A ball screw's bearings are clamped by a nut on its M12 x 1 thread, which must hold its setting at 4,200 rpm and under 694 N of thrust. The nut presses on a collar whose face lies 24 mm from the screw's shoulder and is 23 mm across; a coupling may start 33 mm from that shoulder. A fitter turns the nut through a side window with an open spanner and then locks it there; 1,500 are needed a year.

Between collar and coupling there are 9 mm, so I make the nut 8 mm thick. It starts as 19 mm square C45 bar: the flats for a 19 mm spanner are there before any cutting, and the lathe rounds the corners to 22 mm, faces the ends and cuts the thread. A 17 mm hub, 1 mm high, is the only face that touches the collar, and it is turned square to the thread, in the same clamping.

An M3 screw with a brass pad locks the setting without hurting the thread. I put it in a corner, where the wall is 11 - 6 = 5 mm thick and hides a 5 mm screw completely. In the middle of a flat there would be only 3.5 mm. The nut is blackened.

The part in CadQuery (millimetres):

```python
"""Lock nut. The thread's axis is z; z = 0 is the face on the collar, 24 mm from the screw's shoulder, and +z points to the coupling."""

import cadquery as cq

JOURNAL_D = 12
COLLAR_HUB = 17
LOCK_D = 22
LOCK_AF = 19
LOCK_T = 8
LOCK_SET = 4.5
LOCK_HOLE = (LOCK_D / 8**0.5, LOCK_D / 8**0.5, LOCK_SET)  # set screw, in a corner

set_screw = (
    cq.Workplane(cq.Plane(origin=LOCK_HOLE, xDir=(0, 0, 1), normal=(-1, -1, 0)))
    .circle(3 / 2)
    .extrude(LOCK_D / 2)
)

nut = (
    cq.Workplane("XY")
    .workplane(offset=1)
    .rect(LOCK_AF, LOCK_AF)
    .extrude(LOCK_T - 1)
    .intersect(cq.Workplane("XY").circle(LOCK_D / 2).extrude(LOCK_T))
    .union(cq.Workplane("XY").circle(COLLAR_HUB / 2).extrude(1))
    .cut(cq.Workplane("XY").circle(JOURNAL_D / 2).extrude(LOCK_T))
    .cut(set_screw)
)

result = nut
```
